In the end of a ball block, 2.381 mm steel balls swing through a half circle from one straight path to another, 4.8 mm apart. This piece is the inside wall of that turn; a plastic cap forms the outside, and together they make a channel 2.6 across.

It sits in a half-round seat in the cap, 1.52 in radius and 3.24 high, centred midway between the paths. The seat has small recesses beyond both of its ends, 0.23 deep and 1.1 wide, centred on its axis and running 0.7 in from its open side. The piece must hold there by itself until the flat steel end of the body shuts it in. The balls pass at up to 1.5 m/s, greased and unloaded, at up to 60 °C, and must not catch where they cross from the steel. Production takes 400,000 a year.

Half a spool does the job: a round groove between two flanges, with a flat back against the steel. It has no undercut when pulled off that back, so a simple two-part mould makes it in acetal, which runs well against greased balls.

The groove has a 1.3 mm radius centred 2.4 from the spool's axis, which puts both of its ends on the balls' paths and leaves a waist of 1.1 radius. The flanges are 1.55 in radius and the spool is 3.3 high. That is 0.03 and 0.06 more than the seat, enough for a light press fit.

Where balls enter and leave, the groove's mouth is chamfered 0.15, so a small step to the steel does not catch them. The gate goes on a flange, where the seat's recess takes its scar.

The part in build123d (millimetres):

```python
"""Turn guide. Half a spool, the inside of a turn; its flat back lies at x = 0."""

from build123d import *

TURN_R = 2.4
RETURN_D = 2.6  # width of the balls' channel
MOUTH = 0.15  # chamfer at both ends of the groove
GUIDE_R = 1.55
GUIDE_H = 3.3
SIDES = (1, -1)


def ball_mouth():
    """The chamfer where the balls pass from one piece to the next, going down from z = 0."""
    r = RETURN_D / 2 + MOUTH
    with BuildPart() as mouth:
        Cone(0, r, r, align=(Align.CENTER, Align.CENTER, Align.MAX))
    return mouth.part


mouth = ball_mouth()
with BuildPart() as guide:
    with BuildSketch(Plane.YZ):
        Rectangle(GUIDE_R, GUIDE_H, align=(Align.MIN, Align.CENTER))
        with Locations((TURN_R, 0)):
            Circle(RETURN_D / 2, mode=Mode.SUBTRACT)
    revolve(axis=-Axis.Z, revolution_arc=180)
    with Locations([(0, side * TURN_R, 0) for side in SIDES]):
        add(mouth, rotation=(0, -90, 0), mode=Mode.SUBTRACT)

result = guide.part
```
